When the oil cylinders of a tool changer near the end of a stroke, the last oil leaves through a small adjustable valve. This part is the valve's moving piece. Depths run from the side face of the cylinder cover.

- Cover: M8 x 1 thread for 11.5 mm in a hole 13 deep, then a 6 mm bore to 22, then a 2.5 mm hole whose sharp edge is the seat.
- Oil comes in from the side, between depths 19.25 and 21.75, and leaves through the 2.5 mm hole.
- Pressure peaks near 70 bar; no oil may reach the outside.
- The fitter sets the flow from outside, in fine steps, and locks the setting with an M8 x 1 nut, 4 high.
- Usual setting: about a fifth of a turn open.
- Coolant mist outside.
- Make 800 a year.

Fine adjustment comes from a slim cone on a fine thread. The cone grows from 1.5 to 3.5 mm over 4 mm of length and closes on the edge of the 2.5 mm hole. One turn moves it 1 mm and opens the gap by 0.25 mm; a fifth of a turn gives 0.05 mm.

Behind the cone the stem is 5.9 mm thick, to guide it in the 6 mm bore. It begins at 19 mm depth, just short of the side inlet, so it never covers it. An O-ring, 4.4 x 1, sits between inlet and thread, where its groove squeezes it to 0.8 mm.

The oil pushes outward with 7 x 28.3 = 198 N at most, which is little for 9 mm of M8 thread. Free-cutting steel is therefore strong enough, and it turns cleanly at this size.

The thread stands 6 mm out of the cover for the 4 mm nut. A 4 mm hexagon socket lets the fitter hold the setting while he locks it. The needle is zinc plated.

Two turns from shut, the cone is clear of the 2.5 mm hole, and more is no use. With only the thread to keep the needle in the cover, the O-ring would leave the 6 mm bore after about four, and oil would spray out. The stem therefore has a neck, 4 mm thick, from 15.5 mm depth to the thread at 10 mm, and a 2 mm spring pin crosses the cover's hole beside it. The thicker stem meets the pin 2.8 turns from shut, while the O-ring is still 1.1 mm inside its bore.

The cover's designer is asked for the pin's hole: 2 mm wide, parallel to the cylinder, its centre at 12 mm depth and 3.3 mm from the needle's axis, on the side away from the oil port. It goes right through the cover, so that a punch can drive the pin out once the cylinder is apart. The fitter shuts the needle, then drives in the pin, 16 mm long, from the cover's outer end until it reaches 5 mm past the needle's axis. On the rod's cover he does this before the flange plate hides the hole.

A cover without the pin leaves the danger as it was. For such a cover, the cylinder's instructions must say: open the needle two turns at most, and take it out only with the pressure off.

CAD program (build123d, mm):

```python
"""Cushion needle."""

from build123d import *

DUCT_D = 2.5
NEEDLE_THREAD = 8
NEEDLE_D = 6
NEEDLE_SEAT = 22
NEEDLE_GROOVE = (4.4, -18, 1.3)
NECK_D, NECK_Z = 4, -15.5  # a pin in the cover crosses beside the neck and keeps the needle in
NEEDLE_OUT = 6
NEEDLE_SOCKET = 4
NEEDLE_ENGAGED, NEEDLE_LIFT = 10, 0.2  # set a fifth of a turn off its seat


def land(d, start, end, first=0.0, last=0.0):
    """One diameter with a chamfer at each end; negative chamfers open a bore."""
    return [(d - 2 * first, start)] * bool(first) + [(d, start + abs(first)), (d, end - abs(last))] + [(d - 2 * last, end)] * bool(last)


NEEDLE = ([(DUCT_D + k, NEEDLE_LIFT - NEEDLE_SEAT + 2 * k) for k in (-1, 1)] + land(NEEDLE_D - 0.1, 3 - NEEDLE_SEAT, NECK_Z) + land(NECK_D, NECK_Z, -NEEDLE_ENGAGED)
          + land(NEEDLE_THREAD, -NEEDLE_ENGAGED, NEEDLE_OUT, 0.6, 0.7))


def half_section(outside, inside=None):
    """The face that a turned outline is revolved from."""
    inside = inside or [(0, outside[0][1]), (0, outside[-1][1])]
    with BuildSketch(Plane.XZ) as sketch:
        Polygon(*[(d / 2, z) for d, z in outside + inside[::-1]], align=None)
    return sketch.sketch


def ring_section(d, other_d, start, width):
    return half_section(land(max(d, other_d), start, start + width), land(min(d, other_d), start, start + width))


def hexagon(across_flats, z):
    with BuildSketch(Plane.XY.offset(z)) as sketch:
        RegularPolygon(across_flats / 2, 6, major_radius=False)
    return sketch.sketch


with BuildPart() as part:
    revolve(half_section(NEEDLE))
    revolve(ring_section(NEEDLE_D, *NEEDLE_GROOVE), mode=Mode.SUBTRACT)
    with Locations((0, 0, NEEDLE_OUT)):
        Hole(NEEDLE_SOCKET / 2 + 0.05, NEEDLE_SOCKET + 1)
    extrude(hexagon(NEEDLE_SOCKET, NEEDLE_OUT), -NEEDLE_SOCKET, mode=Mode.SUBTRACT)

result = part.part
```
